Please design the cover that holds an infrared distance sensor at the front of a small indoor robot. There are two on each robot, 100 a year.

It closes a frame window 72 mm wide and 116 mm high, whose middle is the datum. The frame's flat face is about 85 mm wide and has M4 nuts at (±24, ±66). Floor plates stand out 75.5 mm above and below the datum.

The sensor is 3.6 g and sits behind the cover, centred on the datum. Its two optical hoods fill an area of 27.95 x 7.5 mm, lying crosswise, and must look out freely. It has two holes for M3 screws at (±18.5, 0). Students bump the cover now and then, and technicians swap sensors with hand tools.

The sensor weighs next to nothing, so its cover is a flat laser-cut sheet of 2 mm 5052 aluminium, tumbled and powder-coated.

In the middle is a slot of 28.5 x 8 mm. It gives the hoods about 0.25 mm all round, so they can stand inside the sheet's thickness and nothing in front of them cuts the beam. Two 3.4 mm holes at ±18.5 mm take the sensor's screws. Sensor and cover come off together and are separated on the bench.

The outline is 79 x 147 mm with 10 mm corners. It laps the window by 3.5 mm at the sides and clears the floor plates by 2 mm. The M4 holes are 4.5 mm, for a folded frame whose nuts are never quite in place.

CAD program (FreeCAD, mm):

```python
"""Ranger panel."""

import FreeCAD as App
import Part
from FreeCAD import Vector

CLEAR = {2.5: 2.9, 3: 3.4, 4: 4.5, 5: 5.5, 8: 8.3, 12: 12.3, 22: 22.3}
PANEL_W, PANEL_H, PANEL_T, PANEL_R = 79, 147, 2, 10
PANEL_SCREWS = [(u, v) for u in (-24, 24) for v in (-66, 66)]
RANGER_SLOT = (28.5, 8)  # round the hoods of a Sharp GP2Y0A21, 27.95 x 7.5
RANGER_SCREWS = [(-18.5, 0), (18.5, 0)]  # Sharp GP2Y0A21


def holes(points, diameter):
    """Cylinders along z that cut through holes in the panel."""
    return [Part.makeCylinder(diameter / 2, PANEL_T + 2, Vector(x, y, -1)) for x, y in points]


def block(size, at=(0, 0, 0)):
    """A box that stands on at."""
    length, width, height = size
    x, y, z = at
    return Part.makeBox(length, width, height, Vector(x - length / 2, y - width / 2, z))


panel = block((PANEL_W, PANEL_H, PANEL_T))
corners = [e for e in panel.Edges if e.BoundBox.ZLength > PANEL_T / 2]
panel = panel.makeFillet(PANEL_R, corners)

slot = block((*RANGER_SLOT, PANEL_T + 2), at=(0, 0, -1))
panel = panel.cut([slot] + holes(PANEL_SCREWS, CLEAR[4]) + holes(RANGER_SCREWS, CLEAR[3]))

result = panel
Part.show(result)
```
